The right side panel of the sweeper's nose, 1.5 mm steel, has a large opening. Close it from behind with a recessed panel that carries a few fittings. No fixings of the panel itself may show.

Datum: the opening's upper rear corner; sizes are forward, then down.
- Opening: rear edge vertical to 0 / 383, then the lower edge falls forward at 29 degrees. The top edge is level. Corner radii are 85 above, 90 below.
- Front: a plastic corner pillar ends the space at 479 forward, vertical to 550 down, then curving forward.
- Air grille: spigot 97 × 89, centred at 106 / 315, with a fan behind it on two M4 studs, 62 above and below.
- Key switch: M20 stem at 407 / 343.
- Handle: M5 screws at 325 and 445, both 220 down; pull 200 N.

Rain and washing. 120 a year.

A flat sheet behind the opening gives the recess by itself, so I cut 1.5 mm DC01 by laser and leave it unbent. It laps the opening by 18 mm at the top, rear and lower edges and is bonded there with elastic adhesive, so no screw shows and water stays out along these three edges. That is roughly 1,450 mm of bond, 26,000 mm² in all; a 200 N pull on the handle is under 0.01 MPa.

The bond holds, but the sheet alone is too limp for the handle, which sits close to the free front edge. Taken as a strip 300 mm wide, held at both ends over 599 mm, it bows out by about 10 mm under 200 N. So I bond a 20 × 20 × 1.5 mm steel tube, 672 mm long, upright behind it, 453 to 473 forward, from the upper lap to the lower one; the tube alone bends by 0.7 mm. It is a piece of its own, with its own function in the program, whose result is the sheet alone. Rearward of the tube the sheet is held on all four sides. Taken as a plate of 463 × 550 mm with hinged edges, it bows out by about 3 mm at the handle's rear screw, which takes half the pull.

The front edge follows the pillar and stops about 2 mm short of it. Left open, this gap lets rain and wash water in along some 740 mm, so it is filled over its whole length with the same elastic adhesive. This is done from outside, once the side panel stands beside the pillar: the adhesive is pressed in until it spreads behind both edges, and wiped flush.

The grille's hole is 98 × 90 mm with 4 mm corners, slightly larger than its spigot. Above and below it, 4 mm holes take flush press-in studs for the fan, since screw heads would stand out beside the grille. The key switch has a 20.5 mm hole and the handle two of 5.5 mm, screwed from inside. Sheet and tube are powder coated before bonding.

CAD program (OpenSCAD, mm):

```openscad
// Inset right. x runs to the rear, z up, and the outside is toward +y; the opening's upper rear corner lies at x = -245, z = 1573.

$fn = 360;

SKIN = 1.5;  // steel panels
SHELL = 4;  // plastic panels
ROOF = 1984;
BEVEL = 102;  // the chamfer runs along nose and hopper
BROW = 1573;
CHIN = -958;
FACE = -830;
NOSE_END = -82;
// the nose's profile
CHIN_Z = 810;
CHIN_R = 190;
FACE_Z = 986;
FACE_R = 120;
CROWN_R = 425;
CLEAR = 5.5;  // screw holes
STEM_HOLE = 20.5;

NOSE_LINE = [[CHIN, 0], [CHIN, CHIN_Z, CHIN_R], [FACE, FACE_Z, FACE_R], [FACE, ROOF, CROWN_R], [NOSE_END + 200, ROOF]];
INSET_LINE = [[-900, 822], [-245, 1190, 90], [-245, BROW, 85], [-900, BROW]];
INSET_LAP = 18;
GRILLE = [-351, 1258];
GRILLE_HOLE = [98, 90];
VENT_STUDS = [[0, -62], [0, 62]];  // flush studs for the fan behind each grille
// on the right side only
KEY_SWITCH = [-652, 1230];
HANDLE_X = [-690, -570];
HANDLE_Z = 1353;

function unit(v) = v / norm(v);
function point(corner) = [corner[0], corner[1]];

// The arc of this radius that rounds corner p between its neighbours a and b.
function arc(a, p, b, radius) =
    let (
        u = unit(a - p),
        v = unit(b - p),
        half = acos(u * v) / 2,
        centre = p + unit(u + v) * radius / sin(half),
        start = p + u * radius / tan(half) - centre,
        from = atan2(start[1], start[0]),
        sweep = sign(cross(-u, v)) * (180 - 2 * half),
        steps = ceil($fn * abs(sweep) / 360)
    )
    [for (i = [0 : steps])
        let (angle = from + sweep * i / steps)
        centre + radius * [cos(angle), sin(angle)]];

// A face from its corners [u, v] or [u, v, radius].
module outline(corners) {
    n = len(corners);
    polygon([
        for (i = [0 : n - 1])
            let (c = corners[i])
            each len(c) > 2
                ? arc(point(corners[(i + n - 1) % n]), point(c), point(corners[(i + 1) % n]), c[2])
                : [c]
    ]);
}

module panel(size, radius) {
    offset(r = radius) offset(delta = -radius) square(size, center = true);
}

module holes(diameter, spots) {
    for (spot = spots) translate(spot) circle(d = diameter);
}

module nose_profile(inward) {
    offset(delta = -inward) outline(concat(NOSE_LINE, [[NOSE_END + 200, 0]]));
}

module inset_left() {
    difference() {
        intersection() {
            offset(delta = INSET_LAP) outline(INSET_LINE);
            nose_profile(BEVEL + SHELL * 1.5);  // 2 short of the pillar; adhesive fills the gap
        }
        translate(GRILLE) panel(GRILLE_HOLE, 4);
        holes(4, [for (stud = VENT_STUDS) GRILLE + stud]);
    }
}

module inset_right() {
    difference() {
        inset_left();
        holes(STEM_HOLE, [KEY_SWITCH]);
        holes(CLEAR, [for (x = HANDLE_X) [x, HANDLE_Z]]);
    }
}

rotate([90, 0, 0]) linear_extrude(SKIN, center = true) inset_right();
```
